Around a pool robot's propeller, 60 mm across and turning at 2,800 rpm, a tube has to guide the water up and out. Measured upward from the four posts that carry it, which take 3.5 mm screws and stand 43 mm from the propeller's axis at -20, 40, 140 and 200 degrees, the propeller fills 18 to 34 mm and an ASA grille closes the tube with its skirt seated at 66 mm. A removable lid slips over the upper part with a bore of 67 mm, sun and chlorinated water reach it, and the yearly need is 20,000.

Efficiency hangs on the gap at the blade tips. The bore is 31.4 mm in radius at the propeller's foot and 31.3 mm at its top, which leaves 1.3 to 1.4 mm. That is small enough to limit backflow, yet clears the likely scatter. The duct's posts belong to the well, and a hole in the well fits round the collar that holds the pump in the sealed core's cover. So four mouldings count: duct, well, cover and propeller. At 0.3 mm for each, and with play of 0.15 mm at the duct's screws, 0.3 mm round the collar and 0.2 mm round the pump, the likely scatter is √(4 × 0.3² + 0.15² + 0.3² + 0.2²) = 0.7 mm. If all lay at their worst the same way it would be 1.9 mm and the blades would rub, so the propeller is turned by hand before the grille goes on. The bore narrows by 0.6 degrees all the way up, so one core draws out downward.

At the bottom it flares in a cone that an 8 mm radius blends into the bore, because water enters from the side and would break away from a sharp edge. The cone alone would end in such an edge at 36.5 mm radius, and water from the side has to turn 53 degrees there. So the rim is rounded to 3 mm all round, across the ears too, and the mouth opens to 38 mm radius. The wall is about 2.2 mm, which keeps the outside within the lid's bore.

Four ears, 3 mm thick, take the screws. At the top, a rebate 2 mm deep on the outside receives the grille's skirt, so the bore runs on without a step. ASA stands the sun and welds to the grille.

CAD program (CadQuery, mm):

```python
"""Duct. Its axis is z; the tops of the posts that carry it, from which the brief measures, lie at z = 186."""

import cadquery as cq

WALL = 3
CLEAR = 3.8
DUCT_R = 31
DUCT_Z = 186
DUCT_TOP = 254
DUCT_EAR = 43
DUCT_EARS = (-20, 40, 140, 200)
REBATE_R, REBATE_Z = DUCT_R + 1, DUCT_TOP - 2  # the grille sits in a rebate round the duct, so that the bore runs through


def rim(body, radius):
    """The circular edges of a body that have this radius."""
    return body.edges("%CIRCLE").filter(lambda e: abs(e.radius() - radius) < 0.01)


r = DUCT_R
profile = [
    (r + 5.5, DUCT_Z),
    (r + 8, DUCT_Z),
    (r + 8, DUCT_Z + 2),
    (r + 2.8, DUCT_Z + 8),
    (r + 2.1, REBATE_Z),
    (REBATE_R, REBATE_Z),
    (REBATE_R - 0.1, DUCT_TOP),
    (r - 0.1, DUCT_TOP),
    (r + 0.55, DUCT_Z + 6.5),
]
duct = cq.Workplane("XZ").polyline(profile).close().revolve(360, (0, 0, 0), (0, 1, 0))
duct = rim(duct, r + 2.8).fillet(6)
duct = rim(duct, r + 0.55).fillet(8)

ear = (
    cq.Workplane("XY", origin=(DUCT_EAR - 1, 0, DUCT_Z))
    .rect(10.6, 9)
    .extrude(WALL)
    .edges("|Z")
    .fillet(2)
    .faces(">Z")
    .workplane(origin=(DUCT_EAR, 0, 0))
    .hole(CLEAR)
)
for a in DUCT_EARS:
    duct = duct.union(ear.rotate((0, 0, 0), (0, 0, 1), a))

duct = rim(duct, r + 5.5).fillet(3)  # the mouth's rim, across the ears too

result = duct
```
